- **Job:** two starter batteries stand end to end on the deck of a generator set. Two pillars pull a hold-down onto their lids. This part anchors one pillar to the deck.
- **Deck:** level S235 sheet, 4 mm thick. It is also the lid of the fuel tank, so it may not be pierced.
- **Pillar:** upright, 170 mm high, hexagon 13 mm across flats, with an M8 stud 12 mm long at its foot. Its axis is 128 mm from the batteries' centre line. Its top must end at least 5 mm below the lids, which are 200 mm above the deck.
- **Battery cases:** their sides are 111.5 mm from the centre line and can shift 3 mm towards the pillar.
- **Load:** twice the weight of both batteries, shared by two pillars: 2 x 90 x 9.81 / 2 = 883 N upward.
- **Surroundings:** outdoors under a canopy, damp.
- **Number:** 600 a year.

The pillar needs a thread, but the tank's lid may not have a hole. So the thread sits in a round boss that is welded on top of the deck. S235 matches the deck and welds to it readily.

The boss is turned from bar: faced, drilled, tapped M8 and parted off. The thread runs right through, which is simpler to tap than a blind hole, and the unbroken deck closes its lower end.

At 20 mm high it takes the whole 12 mm stud and leaves 8 mm below it. The pillar's top then stands at 20 + 170 = 190 mm, which is 10 mm under the lids, so the hold-down can still be drawn down.

The diameter is 25 mm. Its side is 128 - 12.5 = 115.5 mm from the centre line, 4 mm from the case. A battery that shifts by 3 mm still clears it by 1 mm, but would strike a weld on that side: a 3 mm fillet reaches to 115.5 - 3 = 112.5 mm from the centre line, and the shifted case to 114.5 mm. So the fillet leaves out the third of the boss's foot that faces the batteries, and sealant closes the joint there before painting. The other 52 mm of weld, 2.1 mm thick at the throat, carry the 883 N at about 21 N/mm2, bending included, where such a weld bears about 200 N/mm2. The free end has a 1 mm chamfer, and the flat inside it seats the hexagon.

The model, in FreeCAD:

```python
"""Deck boss."""

import FreeCAD as App
import Part
from FreeCAD import Vector

BOSSES = {"Deck boss": (25, 20, 8, 1.25), "Earth boss": (32, 25, 12, 1.75), "Pipe boss": (35, 12, 20, 1.5), "Tank boss": (50, 15, 30, 1.5)}  # across, high, thread, pitch

name = "Deck boss"

d, high, thread, _ = BOSSES[name]
boss = Part.makeCylinder(d / 2, high)
rim = [e for e in boss.Edges if abs(e.CenterOfMass.z - high) < 1e-5]
boss = boss.makeChamfer(1, rim)
boss = boss.cut(Part.makeCylinder(thread / 2, high + 2, Vector(0, 0, -1)))

result = boss
Part.show(result)
```
